A gearmotor of 5.5 kg stands upright in a robot arm and drives a belt below it. Design its mount, which must also let the belt be fitted and tightened. Datum: motor axis at the seats' level, x toward the driven pulley.

- Seats: two pads at y ±58, 16 wide, with M6 threads at x ±26.
- Gearhead: Ø80 body, Ø60 pilot 3 mm high, four M6 threads on a 70 mm circle at 45°.
- Pulley: its Ø59 flange runs 1 mm below the seats; its Ø30 hub rises 2.4 mm above them.
- Travel: 6 mm toward +x to slip the belt on, 2 mm back to tighten.
- Adjuster: a Ø18 cam, 7 mm high, turning about x = 0, y = -58 with 3 mm of throw, starting outward.

Walls leave 71 mm to each side. The belt pulls 1,160 N at most. 500 a year.

The belt's 1,160 N runs parallel to the mount, close below it, so a flat plate is the stiff and cheap answer: 6.35 mm S235, laser cut to 84 x 136 mm.

Four slots, 6.6 mm wide, give the 6 and 2 mm of travel. A notch 18.3 mm wide in one edge takes the cam with 0.15 mm each side. It runs in to y = -48, so the cam clears its end by at least 1 mm through a quarter turn either way.

The gearhead's pilot drops into a Ø60 recess 3.4 mm deep, which leaves 2.95 mm of plate under it. A 40 mm bore passes the pulley's hub. With the pulley's flange only 1 mm below, no screw head may stand out, so the four gearhead screws are countersunk from underneath.

The model, in FreeCAD:

```python
"""Roll motor plate."""

import math

import FreeCAD as App
import Part
from FreeCAD import Vector

PLATE = 6.35
CLEARANCE = {3: 3.4, 4: 4.5, 5: 5.5, 6: 6.6, 8: 9, 10: 11, 16: 18}
MOTOR_PAD_Y = 58
MOTOR_PILOT = 3  # height
GEARHEAD_PILOT = 60  # planetary, size 80
GEARHEAD_BOLTS = 70
MOTOR_PLATE = (84, 136)
PLATE_SCREWS = 52  # along the arm
PLATE_TRAVEL = (6, 2)  # of a motor in its slots: to slip the belt on, to tighten it
ECCENTRIC_CAM = 18  # turned in a notch of a motor's plate, it tightens the belt
GEARHEAD_PLATE_BORE = 40
CORNER_R = 6
SINK = 13.6
SEAT_LEAD = 0.3


def slot(x0, x1, y, r, height):
    """An upright slot with its end centres at x0 and x1."""
    a, b = Vector(x0, y - r, 0), Vector(x1, y - r, 0)
    c, d = Vector(x1, y + r, 0), Vector(x0, y + r, 0)
    wire = Part.Wire([
        Part.LineSegment(a, b).toShape(),
        Part.Arc(b, Vector(x1 + r, y, 0), c).toShape(),
        Part.LineSegment(c, d).toShape(),
        Part.Arc(d, Vector(x0 - r, y, 0), a).toShape(),
    ])
    return Part.Face(wire).extrude(Vector(0, 0, height))


SLOT_R = CLEARANCE[6] / 2
NOTCH_R = ECCENTRIC_CAM / 2 + 0.15
NOTCH_END = ECCENTRIC_CAM / 2 + 1 - MOTOR_PAD_Y
GEARHEAD_SEAT = PLATE - MOTOR_PILOT - 0.4

length, width = MOTOR_PLATE
plate = Part.makeBox(length, width, PLATE, Vector(-length / 2, -width / 2, 0))
plate = plate.makeFillet(CORNER_R, [e for e in plate.Edges if e.BoundBox.ZLength > PLATE / 2])

# Notch for the eccentric, rounded at its inner corners
notch_start = -width / 2 - 1
notch = Part.makeBox(2 * NOTCH_R, NOTCH_END - notch_start, PLATE + 2, Vector(-NOTCH_R, notch_start, -1))
notch = notch.makeFillet(
    CORNER_R,
    [e for e in notch.Edges if e.BoundBox.ZLength > PLATE / 2 and abs(e.CenterOfMass.y - NOTCH_END) < 0.01],
)
plate = plate.cut(notch)

# Motor slots
for x in (-PLATE_SCREWS / 2, PLATE_SCREWS / 2):
    for y in (-MOTOR_PAD_Y, MOTOR_PAD_Y):
        room = slot(x - PLATE_TRAVEL[0], x + PLATE_TRAVEL[1], y, SLOT_R, PLATE + 2)
        plate = plate.cut(room.translated(Vector(0, 0, -1)))

# Gearhead bore
plate = plate.cut(Part.makeCylinder(GEARHEAD_PLATE_BORE / 2, PLATE + 2, Vector(0, 0, -1)))

# Gearhead screws, countersunk from below
screw_r = CLEARANCE[6] / 2
for angle in (45, 135, 225, 315):
    x = GEARHEAD_BOLTS / 2 * math.cos(math.radians(angle))
    y = GEARHEAD_BOLTS / 2 * math.sin(math.radians(angle))
    plate = plate.cut(Part.makeCylinder(screw_r, PLATE + 2, Vector(x, y, -1)))
    plate = plate.cut(Part.makeCone(SINK / 2, screw_r, SINK / 2 - screw_r, Vector(x, y, 0)))

# Gearhead seat, with a lead-in at its mouth
seat_r = GEARHEAD_PILOT / 2
plate = plate.cut(Part.makeCylinder(seat_r, PLATE - GEARHEAD_SEAT + 1, Vector(0, 0, GEARHEAD_SEAT)))
plate = plate.cut(Part.makeCone(seat_r, seat_r + SEAT_LEAD, SEAT_LEAD, Vector(0, 0, PLATE - SEAT_LEAD)))

result = plate.removeSplitter()
Part.show(result)
```
